Please cover the left knee of a legged robot, on the thigh's side of the joint. Datum: knee axis; x down the thigh, y ahead, z outward.

The thigh's faces at z = ±32 have M4 threads at (-70, 2) and (-52, 14). The shank's cheeks turn outside them, out to ±44, and the axle's ends reach ±46.5. Between the thigh's cheeks swings the knee's rocker with its links: within z = ±19 it comes forward to y = 56.5, at x = -34. The shank folds backward by 145 degrees. Its own cover comes no nearer to the knee axis than 33, and on the straight leg begins at x = -10 in front.

Above, the thigh's cover ends at a seam at x = -84; there its front is about 62 ahead and its sides are at z = -60 and 63. On both sides a 52 mm cap with a 30 mm spigot is glued on at the axis, on faces at ±51.5.

It takes knocks only. Two a year.

A curved shell for two robots a year is printed, in ASA, then sanded and painted, with the glue faces masked. The wall is 2.5.

It continues the thigh cover's ridged front and sides, starts 0.3 below the seam, and narrows to ±50 beside the knee. Inside, that leaves 3.5 mm to the shank's cheeks. In front the wall's inside is at y = 58.5, which leaves 2 mm to the rocker.

Behind it is open, as the shank folds in there. In front it stops at x = -17, 7 mm before the shank's cover. Below, only two side flaps go on. They end in a curve about 29 from the axis and so stay inside the shank's cover, which keeps 33 away.

Each flap has a round pad at ±51.5 with a 30 mm hole for the cap, which also clears the axle's end. Four bosses of 12 mm reach in to the thigh's faces, so the screws clamp solid plastic, with their heads sunk in wells.

The model, in build123d:

```python
"""Knee cover left. The origin is on the hip axis, so the knee axis is at x = 370. It is drawn with z outward and mirrored at the end: in the finished piece z points inward."""

import functools
import math
from build123d import *

THIGH_L = 370
SLAB = 32
CELL_HALF = 18
CELL_OFF = 26
WALL, SEAM, BOSS_D, BOSS_FLOOR = 2.5, 0.6, 12, 3
THIGH_ROWS = [(0, 63, 55, 20, 54, 71), (60, 63, 55, 21, 56, 70.5), (130, 63, 56, 23, 58, 68), (220, 63, 58, 27, 61, 67), (275, 62, 59, 29, 62, 65), (315, 61, 59, 29, 51, 52), (336, 61, 59, 29, 50, 50), (405, 60, 58, 29, 50, 50)]
THIGH_SEAM, KNEE_WINDOW, KNEE_SIDE = 286, 353, 51.5
THIGH_EDGE = [(-70, 70), (-70, -52), (150, -54, 20), (262, -50, 20), (305, -27, 20), (THIGH_L + 29, -29, 28), (THIGH_L + 29, 29, 28), (KNEE_WINDOW, 30, 3), (KNEE_WINDOW, 70)]
THIGH_NOTCH = [(78, -60), (96, -8, 4), (182, 2, 4), (204, -60)]
THIGH_MID_SCREW = (140, 26)
THIGH_BARS, BAR_SCREWS, BAR_T = [(36, 32), (250, 44)], (26, 39.5), 5
KNEE_SCREWS = [(300, 2), (318, 14)]
CAP_D = 52
Y = Vector(0, 1, 0)
Z = Vector(0, 0, 1)


def polar(radius, degrees):
    return Vector(radius * math.cos(math.radians(degrees)), radius * math.sin(math.radians(degrees)), 0)


def heading(way):
    return math.degrees(math.atan2(way.Y, way.X))


def rim(points):
    """A closed wire through corners (x, y, radius), counter-clockwise."""
    corners = [(Vector(p[0], p[1], 0), p[2] if len(p) > 2 else 0) for p in points]
    if sum(a.cross(b).Z for (a, _), (b, _) in zip(corners, corners[1:] + corners[:1])) < 0:
        corners.reverse()
    ends, edges = [], []
    for k, (p, r) in enumerate(corners):
        back, on = (corners[k - 1][0] - p).normalized(), (corners[(k + 1) % len(corners)][0] - p).normalized()
        half = math.acos(max(-1, min(1, back.dot(on)))) / 2
        reach = r / math.tan(half) if r else 0
        ends.append((p + back * reach, p + (back + on).normalized() * (r / math.sin(half) - r) if r else None, p + on * reach))
    for k, (start, middle, end) in enumerate(ends):
        if middle is not None:
            edges.append(Edge.make_three_point_arc(start, middle, end))
        if (ends[(k + 1) % len(ends)][0] - end).length > 1e-6:
            edges.append(Edge.make_line(end, ends[(k + 1) % len(ends)][0]))
    return Wire(edges)


def outline(points, plane=Plane.XY):
    return plane * Face(rim(points))


def oblong(x0, x1, y0, y1, radius=0, plane=Plane.XY):
    return outline([(x0, y0, radius), (x1, y0, radius), (x1, y1, radius), (x0, y1, radius)], plane)


def belt(circles, plane=Plane.XY):
    """The face inside a belt that runs counter-clockwise round circles (x, y, radius); a negative radius is a hollow."""
    runs = []
    for (xa, ya, ra), (xb, yb, rb) in zip(circles, circles[1:] + circles[:1]):
        span = Vector(xb - xa, yb - ya, 0)
        out = heading(span) - math.degrees(math.acos((ra - rb) / span.length))
        runs.append((Vector(xa, ya, 0) + polar(ra, out), Vector(xb, yb, 0) + polar(rb, out), out))
    edges = []
    for k, (x, y, r) in enumerate(circles):
        before, after = runs[k - 1], runs[k]
        if r:
            turn = (after[2] - before[2]) % 360 - (360 if r < 0 else 0)
            edges.append(Edge.make_three_point_arc(before[1], Vector(x, y, 0) + polar(r, before[2] + turn / 2), after[0]))
        edges.append(Edge.make_line(after[0], after[1]))
    return plane * Face(Wire(edges))


def post(d, start, end):
    start, end = Vector(start), Vector(end)
    return Solid.make_cylinder(d / 2, (end - start).length, Plane(start, z_dir=end - start))


def prism(face, length, back=0):
    """The face swept along its normal, from `back` behind it to `length` before it."""
    way = face.normal_at()
    return Solid.extrude(Pos(way * -back) * face, way * (length + back))


def smooth(rows, count):
    """Rows at even steps, on curves that pass through the given ones and never overshoot them."""
    steps = [math.hypot(b[0] - a[0], max(abs(v - u) for u, v in zip(a[1:], b[1:]))) for a, b in zip(rows, rows[1:])]
    rates = [[(v - u) / h for u, v in zip(a, b)] for a, b, h in zip(rows, rows[1:], steps)]
    slopes = [rates[0], *([2 * p * q / (p + q) if p * q > 0 else 0 for p, q in zip(a, b)] for a, b in zip(rates, rates[1:])), rates[-1]]
    out = []
    for i in range(count):
        s, k = i * sum(steps) / (count - 1), 0
        while k < len(steps) - 1 and s > steps[k]:
            s, k = s - steps[k], k + 1
        t, h = s / steps[k], steps[k]
        out.append([(1 + 2 * t) * (1 - t) ** 2 * a + t * (1 - t) ** 2 * h * p + t * t * (3 - 2 * t) * b + t * t * (t - 1) * h * q for a, b, p, q in zip(rows[k], rows[k + 1], slopes[k], slopes[k + 1])])
    return out


def inset(points, depths):
    """Counter-clockwise corners with each side moved in by its depth."""
    p = [Vector(q[0], q[1], 0) for q in points]
    ways = [(b - a).normalized() for a, b in zip(p, p[1:] + p[:1])]
    out = []
    for k, corner in enumerate(points):
        a, b = ways[k - 1], ways[k]
        turn = a.cross(b).Z
        moved = p[k] + (b * depths[k - 1] - a * depths[k]) / turn
        out.append((moved.X, moved.Y, corner[2] and max(corner[2] - math.copysign(WALL, turn), 1)))
    return out


def facets(rows, corners, plane, wall=0.0, ends=(0, 0), count=18, square=False):
    """A panelled skin: the loft of corners(*sizes) through rows (place, *sizes). With wall, the room inside it; ends moves its two ends."""
    rows = smooth(rows, count)
    cuts = [corners(*row[1:]) for row in rows]
    if wall:
        rooms = []
        for k, cut in enumerate(cuts):
            lo, hi, depths = max(k - 1, 0), min(k + 1, count - 1), []
            for j, (a, b) in enumerate(zip(cut, cut[1:] + cut[:1])):
                out = Vector(b[1] - a[1], a[0] - b[0], 0).normalized()
                drift = out.dot(Vector(cuts[hi][j][0] - cuts[lo][j][0], cuts[hi][j][1] - cuts[lo][j][1], 0))
                depths.append(wall * (1 if square and not k else math.hypot(1, drift / (rows[hi][0] - rows[lo][0]))))
            rooms.append(inset(cut, [(d + max(depths)) / 2 for d in depths]))
        cuts = rooms
    places = [rows[0][0] + ends[0], *(row[0] for row in rows[1:-1]), rows[-1][0] + ends[1]]
    return Solid.make_loft([plane.offset(place) * rim(cut) for place, cut in zip(places, cuts)])


CLEARANCE = {3: 3.4, 4: 4.5, 5: 5.5, 6: 6.6, 8: 9}
THIGH_EDGE_Y = CELL_OFF + CELL_HALF


def bosses(spots, reach=70):
    """Each spot is a screw's seat on the frame and the way out from it."""
    return [post(BOSS_D, at, Vector(at) + way * reach) for at, way in spots]


def screw_ways(spots, reach=90):
    return [s for at, way in spots for s in (post(CLEARANCE[4], Vector(at) - way, Vector(at) + way * 5), post(8.4, Vector(at) + way * BOSS_FLOOR, Vector(at) + way * reach))]


def thigh_corners(ridge, shoulder, half, inner, outer, back=-70):
    return [(back, -inner, 0), (shoulder - 12, -inner, 8), (shoulder, 12 - inner, 6), (shoulder, -half - 6, 4), (ridge, -half, 4), (ridge, half, 4), (shoulder, half + 6, 4), (shoulder, max(outer - 20, half + 11), 6), (shoulder - 18, outer, 10), (back, outer, 0)]


@functools.cache
def thigh_skin(wall=0.0):
    """The crown round the hip, and the panels down the thigh."""
    first = thigh_corners(*THIGH_ROWS[0][1:], 0)
    crown = inset(first, [wall] * 9 + [0]) if wall else first
    return Solid.revolve(outline(crown, Plane.YZ), 180, Axis.Z), facets(THIGH_ROWS, thigh_corners, Plane.YZ, wall, (0, bool(wall)), 30, True)


THIGH_COVER_SPOTS = [((x, y + BAR_T, s * BAR_SCREWS[1]), Y) for x, y in THIGH_BARS for s in (-1, 1)] + [((THIGH_MID_SCREW[0], THIGH_EDGE_Y, THIGH_MID_SCREW[1]), Y)]
KNEE_COVER_SPOTS = [((x, y, s * SLAB), Z * s) for x, y in KNEE_SCREWS for s in (-1, 1)]
CAP_SPIGOT, HIP_CAP_SPIGOT = 30, 54


@functools.cache
def thigh_shell():
    """Thigh and knee cover as one: a ridged front and two sides, open behind."""
    spots, edge = THIGH_COVER_SPOTS + KNEE_COVER_SPOTS, prism(outline(THIGH_EDGE), 100, 100)
    with BuildPart() as shell:
        add([skin.cut(room.cut(*bosses(spots))) & edge for skin, room in zip(thigh_skin(), thigh_skin(WALL))], clean=False)
        add([post(CAP_D + 2, (THIGH_L, 0, s * (KNEE_SIDE - 2.7)), (THIGH_L, 0, s * KNEE_SIDE)) for s in (-1, 1)], clean=False)
        add([prism(outline([(0, -80), (0, -28), (-22, -28), (-30, -20), (-84, -56), (-84, -80)]), 80, 80),  # the crown is open behind, where the oil guide passes
             prism(belt([(0, 0, 49.5), (0, -80, 49.5)]), -40, 80),  # the pelvis reaches in here
             prism(outline(THIGH_NOTCH), -40, 80),
             prism(oblong(122, 250, -30, 24, 10), 85, -55),  # hatch over valves and board
             post(HIP_CAP_SPIGOT, Z * 60, Z * 80), post(CAP_SPIGOT, (THIGH_L, 0, -60), (THIGH_L, 0, 60)), *screw_ways(spots)], mode=Mode.SUBTRACT, clean=False)
    return shell.part


@functools.cache
def thigh_panel(way):
    """The part of the shell above (-1) or below (1) the seam."""
    with BuildPart() as cover:
        add(thigh_shell())
        add(prism(oblong(-100, 100, -100, 100, 0, Plane.YZ.offset(THIGH_SEAM)), *(SEAM / 2, 400)[::way]), mode=Mode.SUBTRACT, clean=False)
    return cover.part


side = "left"
part = thigh_panel(1)
side = side

with BuildPart() as piece:
    add(part)
    if side == "left":
        mirror(about=Plane.XY, mode=Mode.REPLACE)

result = piece.part
```
